While resin is poured into an upside-down transformer case, this part must hold the 45 N core and coil off the walls. Distances are from the back panel's inner face, heights from the case's underside in use. The core is lowered in blind. It is 57 mm thick, its rear face ends up at 23.6 and its top at 151. Across its top run two V grooves, 48 mm either side of centre, 2.5 deep with a 1.8 mm floor and 45° sides. The panel has two raised dimples, 5 mm across the top and 0.7 high, at height 107 and 31.5 mm either side of centre, for locating and welding. The cap's ceiling is at 156, with a 4 x 4 mm sealing bead in its corner with the panel. The coil, with its bobbin, comes within 4.7 mm of the panel and needs 3 mm of resin behind it. 4,000 a year.

With 4.7 mm behind the coil and 3 mm of it reserved for resin, only thin sheet fits. I use 1.2 mm DC01 steel, punched and bent into a U: a web on the panel and two legs 48 mm from centre. Hollow dimples in the web nest on the panel's.

Each leg lies in a groove with 0.3 mm either side, which centres the core. A 58 mm notch holds the 57 mm core front to back, and 5 mm chamfers guide it in.

Over the core the leg is 7.1 mm tall. Half the weight acts 29 mm from the notch's root, so the stress is 22.5 x 29 / (1.2 x 7.1² / 6) = 65 MPa, well below yield. The legs end 0.4 mm short of the ceiling, and the web stops at height 150, below the sealing bead.

The part in CadQuery (millimetres):

```python
"""Core bracket. Holds the core clear of the case for the pour; the notches open downward with a lead-in, the web stops short of the seal."""

import cadquery as cq

HEIGHT = 157.2
T, BEND_R = 1.2, 1.2  # sheet and its inside radius
SLIP_PLAY = 0.4
BACK_Y = 12.2  # air gap behind the back panel
CEILING = HEIGHT - T
DIMPLE_D, DIMPLE_H, DIMPLE_X, DIMPLE_Z = 5, 0.7, 31.5, 107
STACK = 57
CORE_TOP, CORE_Y = 151, 65.5
VEE_X = 48
VEE_H = 2.5
BRACKET_Z, WEB_TOP, HEEL, HOOK_W, HOOK_H, LEAD_IN, NOTCH_PLAY = 92, 150, 8, 10, 12, 5, 1
BRACKET_W, BRACKET_Y, LEG_TOP = 2 * VEE_X + T, BACK_Y + T, CEILING - SLIP_PLAY
NOTCH_Y, NOTCH_Z = CORE_Y - (STACK + NOTCH_PLAY) / 2 - BRACKET_Y, CORE_TOP - VEE_H
HOOK_Y, HOOK_Z = NOTCH_Y + STACK + NOTCH_PLAY, NOTCH_Z - HOOK_H
LEG_L = HOOK_Y + HOOK_W
LEG_EDGE = [(NOTCH_Y - LEAD_IN, BRACKET_Z), (NOTCH_Y, BRACKET_Z + LEAD_IN), (NOTCH_Y, NOTCH_Z), (HOOK_Y, NOTCH_Z),
            (HOOK_Y, HOOK_Z + LEAD_IN), (HOOK_Y + LEAD_IN, HOOK_Z), (LEG_L, HOOK_Z), (LEG_L, LEG_TOP), (HEEL, LEG_TOP), (HEEL, WEB_TOP)]


def emboss(sheet, d, h, z, *xs):
    """Round dimples pressed toward +y in a sheet that lies on y = 0."""
    dimples = (
        cq.Workplane("ZX")
        .pushPoints([(z, x) for x in xs])
        .circle(d / 2 + h)
        .extrude(h, taper=45)
    )
    return sheet.union(dimples.translate((0, T, 0))).cut(dimples)


# space between the legs
inside = (
    cq.Workplane("XY", origin=(0, T, BRACKET_Z))
    .box(BRACKET_W - 2 * T, LEG_L, LEG_TOP - BRACKET_Z, centered=(True, False, False))
    .edges("|Z and <Y")
    .fillet(BEND_R)
)

bracket = (
    cq.Workplane("YZ")
    .polyline([(0, BRACKET_Z), *LEG_EDGE, (0, WEB_TOP)])
    .close()
    .extrude(BRACKET_W / 2, both=True)
    .edges("|Z and <Y")
    .fillet(BEND_R + T)
    .cut(inside)
)
bracket = emboss(bracket, DIMPLE_D, DIMPLE_H, DIMPLE_Z, -DIMPLE_X, DIMPLE_X)

result = bracket
```
